Nine coils are wound over the front end of a servo motor's stator, and this part keeps their wire off the iron and in place; 10,000 a year. Heights count from the stack's face, which has an 18.6 mm bore, nine teeth 3 mm wide with 0.2 mm liners on their flanks, and 1.5 mm holes at 15.5 mm radius, at 0, 160 and 200 degrees; each coil lies between 10.6 and 14.2 mm radius and builds up 1.4 mm inside and 2.4 mm outside. The housing leaves a 33.2 mm round up to 2.9 mm height and a 32.2 mm one above, has a hub face at 2.9 mm height inside 10.6 mm radius, and offers two ribs at the 0 degree tooth to fix the stator's angle, which start 3.6 mm apart at 4 mm height and close to 3.34 mm at 6.5 mm, all at up to 155 °C. The housing is at 200 °C when the stator is put into it.

The wire pulls on thin posts while it is wound, and later the part sits at 155 °C. PPS with 40 % glass is stiff enough for the one and stands the other, and a mould gives plate, posts, pegs and key in one shot. It melts only near 280 °C, so it stands the hot housing too.

The plate is 1 mm thick and repeats the stack's teeth. On each tooth an inner post, 2.6 mm high, keeps the coil out of the bore. It tops the coil's 2.4 mm and stays 0.3 mm under the hub. An outer post of 3.5 mm backs the coil's 3.4 mm.

The outer post at 0 degrees grows to 6.5 mm and becomes the key. It enters 2.5 mm between the ribs with roughly 0.2 mm of play on each side. Three 1.4 mm pegs, 2 mm long, fit the holes one way only. All walls taper 1 degree for release, but for the 0.3 mm steps at the ends of the plate's rounded edges, which are too low to hold the part in the mould.

The wire is pulled over the plate's upper edges along each tooth at every turn, and sharp ones can cut its enamel. They are rounded to 0.3 mm from the inner post's face, at 10.55 mm radius, to 14.4 mm, just short of the outer post. The coil lies between 10.6 and 14.2 mm, so all its turns bend over the round.

The part in CadQuery (millimetres):

```python
"""End insulator."""

from math import cos, radians, sin, tan
import cadquery as cq

TEETH = 9
TOOTH_PITCH = 360 / TEETH
SHEET_BORE = 18.6
TOOTH_W, SHOE_BACK, SHOE_TIP, SLOT_OPENING, SLOT_FLOOR, SLOT_R = 3, 10.4, 10, 1.8, 14.4, 0.4
PEG_ANGLES = (0, 160, 200)
PEG_R = 15.5
PEG_D = 1.4
PEG_L = 2
INSULATOR_D = 32.8
INSULATOR_BORE = 18.9
INSULATOR_T = 1
WIRE_EDGE_R = 0.3  # the wire is pulled over these edges
INNER_POST_T, INNER_POST_H, OUTER_POST_T, OUTER_POST_H, KEY_H = 1, 2.6, 1.2, 3.5, 6.5
POST_GAP, POST_R_CORNER, POST_DRAFT = 0.05, 0.4, 1
LINER_T = 0.2
COIL_BUILD = ((10.6, 1.4), (13.4, 2.4), (SLOT_FLOOR - LINER_T, 2.4))


def slope(angle):
    return tan(radians(angle))


def polar(r, angle):
    return r * cos(radians(angle)), r * sin(radians(angle))


def slot_corners():
    """For a slot that lies along x: where a tooth's flank meets the shoe and the floor, and the floor's apex.
    Each half of the floor is square to its tooth, and backs that coil's layers."""
    half = radians(TOOTH_PITCH / 2)
    flank = lambda r, w=TOOTH_W / 2: (r * cos(half) + w * sin(half), r * sin(half) - w * cos(half))
    return flank(SHOE_BACK), flank(SLOT_FLOOR), (SLOT_FLOOR / cos(half), 0)


def both_sides(side):
    """An outline from its half above x, which ends on that axis."""
    return [(x, -y) for x, y in side[:-1]] + side[::-1]


def slot_outline():
    """A slot with its opening, from inside the bore and back."""
    return both_sides([(SHEET_BORE / 2 - 1, SLOT_OPENING / 2), (SHOE_TIP, SLOT_OPENING / 2), *slot_corners()])


def around(body, start=0, count=TEETH):
    """Copies of a body, a tooth pitch apart about the axis."""
    shape = body.val()
    return (
        cq.Workplane("XY")
        .polarArray(0, start, TOOTH_PITCH, count, fill=False)
        .eachpoint(lambda loc: shape.moved(loc))
    )


def toothed_ring(outside, bore):
    """The plate with the stator's outline, with a tooth on +x. Its walls have draft."""
    draft = INSULATOR_T * slope(POST_DRAFT)
    face = cq.Face.makeFromWires(cq.Wire.makePolygon([cq.Vector(x, y, 0) for x, y in slot_outline()], close=True))
    corners = [v for v in face.Vertices() if v.Center().x > SHOE_TIP + 0.1]
    lower = face.fillet2D(SLOT_R, corners).outerWire()
    upper = lower.offset2D(draft, "intersection")[0].moved(cq.Location(cq.Vector(0, 0, INSULATOR_T)))
    slot = cq.Workplane(obj=cq.Solid.makeLoft([lower, upper]))
    ring = (
        cq.Workplane("XZ")
        .polyline([
            (bore / 2, 0),
            (outside / 2, 0),
            (outside / 2 - draft, INSULATOR_T),
            (bore / 2 + draft, INSULATOR_T),
        ])
        .close()
        .revolve(360, (0, 0, 0), (0, 1, 0))
        .rotate((0, 0, 0), (0, 0, 1), TOOTH_PITCH / 2)
    )
    return ring.cut(around(slot, TOOTH_PITCH / 2))


def peg_places():
    return [polar(PEG_R, angle) for angle in PEG_ANGLES]


def post(r, thickness, width, height):
    """A post on the plate, on +x, with its middle at r."""
    outline = cq.Sketch().rect(thickness, width).vertices().fillet(POST_R_CORNER)
    return (
        cq.Workplane("XY", origin=(r, 0, INSULATOR_T))
        .placeSketch(outline)
        .extrude(height - INSULATOR_T, taper=POST_DRAFT)
    )


def insulator_plate(outside):
    """The plate, its pegs into the stack, and a post on each shoe that keeps the coil out of the bore.
    Its upper edges along each tooth are rounded for the wire."""
    start = COIL_BUILD[0][0] - POST_GAP
    flat = TOOTH_W / 2 - WIRE_EDGE_R
    side = TOOTH_W / 2 + SLOT_R
    middle = WIRE_EDGE_R * sin(radians(45))
    rounding = (  # what comes off the tooth on +x, from the inner post's face to the slot's floor
        cq.Workplane("YZ", origin=(start, 0, 0))
        .moveTo(flat, INSULATOR_T)
        .lineTo(flat, INSULATOR_T + WIRE_EDGE_R)
        .lineTo(side, INSULATOR_T + WIRE_EDGE_R)
        .lineTo(side, INSULATOR_T - WIRE_EDGE_R)
        .lineTo(TOOTH_W / 2, INSULATOR_T - WIRE_EDGE_R)
        .threePointArc((flat + middle, INSULATOR_T - WIRE_EDGE_R + middle), (flat, INSULATOR_T))
        .close()
        .extrude(SLOT_FLOOR - start)
    )
    inner_post = post(start - INNER_POST_T / 2, INNER_POST_T, TOOTH_W - 2 * POST_GAP, INNER_POST_H)
    peg = (
        cq.Workplane(obj=cq.Solid.makeCone(
            PEG_D / 2 - PEG_L * slope(POST_DRAFT), PEG_D / 2, PEG_L, cq.Vector(0, 0, -PEG_L)
        ))
        .faces("<Z")
        .edges()
        .chamfer(0.2)
    )
    plate = (
        toothed_ring(outside, INSULATOR_BORE)
        .cut(around(rounding))
        .cut(around(rounding.mirror("XZ")))
        .union(around(inner_post))
    )
    for x, y in peg_places():
        plate = plate.union(peg.translate((x, y, 0)))
    return plate


def make_end_insulator():
    """The plate with a post behind each tooth. The first post is longer: it is the key between the housing's ribs."""
    r = SLOT_FLOOR + POST_GAP + OUTER_POST_T / 2
    width = TOOTH_W + 2 * LINER_T - 4 * POST_GAP
    outer_post = post(r, OUTER_POST_T, width, OUTER_POST_H)
    key = post(r, OUTER_POST_T, width, KEY_H).faces(">Z").edges().chamfer(0.2)
    return insulator_plate(INSULATOR_D).union(around(outer_post, TOOTH_PITCH, TEETH - 1)).union(key)


result = make_end_insulator()
```
